Under a drone's flat plastic belly, one part has to join the undercarriage to the frame inside. Take the middle of the belly as datum, x fore and aft. Four M4 cap screws with 7 mm heads go up at (±38, ±20), through steel washers set flush in the skin, into the frame. Below hang two crosspieces, each 14 mm wide and centred at x = ±53, with M4 threads at y = ±20; nothing may stand proud toward the skin. Connectors in the belly need the space beyond x = 75. The worst load is a 10 cm drop onto one side, which twists each crosspiece with about 65 N m about the fore-and-aft axis; the 3 kg payload is small beside it. It gets wet at every landing. We make 80 a year.

The drop sets the thickness. Each crosspiece turns 65 N m into a pull and a push of about 1,600 N at screws 40 mm apart. These act 15 mm from the frame's screws, so each half of the plate bends with 24 N m. At the frame's screw holes about 23.5 mm of width is left in each half; at 5 mm thick the stress is 250 MPa, just under the 275 typical of 6061-T6. At 4 mm it would be 390 and the plate would yield. It is a flat plate of 120 x 56 mm, laser cut, drilled in a jig and anodised, and it ends flush with the crosspieces. Their screws are countersunk from the top, so the plate lies flat on the skin. The cap heads clear the crosspieces by 4.5 mm. A 52 x 28 mm window in the middle saves 19 g. It leaves strips 14 mm wide, which rely on the belly behind them for support and need checking in a drop test.

CAD program (CadQuery, mm):

```python
"""Belly plate."""

import cadquery as cq

CORNER_R = 3
BELLY_SCREWS = [(i * 38, j * 20) for j in (1, -1) for i in (-1, 1)]
BELLY_PLATE, BELLY_PLATE_T, BELLY_WINDOW = (120, 56), 5, (52, 28)
YOKE_X = 53
YOKE_SCREW_Y = 20
M4_CLEAR = 4.5
M4_SINK = 9.1

window = (
    cq.Workplane("XY")
    .rect(*BELLY_WINDOW)
    .extrude(-BELLY_PLATE_T)
    .edges("|Z")
    .fillet(2 * CORNER_R)
)

plate = (  # z = 0 lies against the belly
    cq.Workplane("XY")
    .rect(*BELLY_PLATE)
    .extrude(-BELLY_PLATE_T)
    .edges("|Z")
    .fillet(2 * CORNER_R)
    .cut(window)
    .faces(">Z")
    .workplane(origin=(0, 0, 0))
    .pushPoints(BELLY_SCREWS)
    .hole(M4_CLEAR)
    .faces(">Z")
    .workplane(origin=(0, 0, 0))
    .rarray(2 * YOKE_X, 2 * YOKE_SCREW_Y, 2, 2)
    .cskHole(M4_CLEAR, M4_SINK, 90)
)

result = plate
```
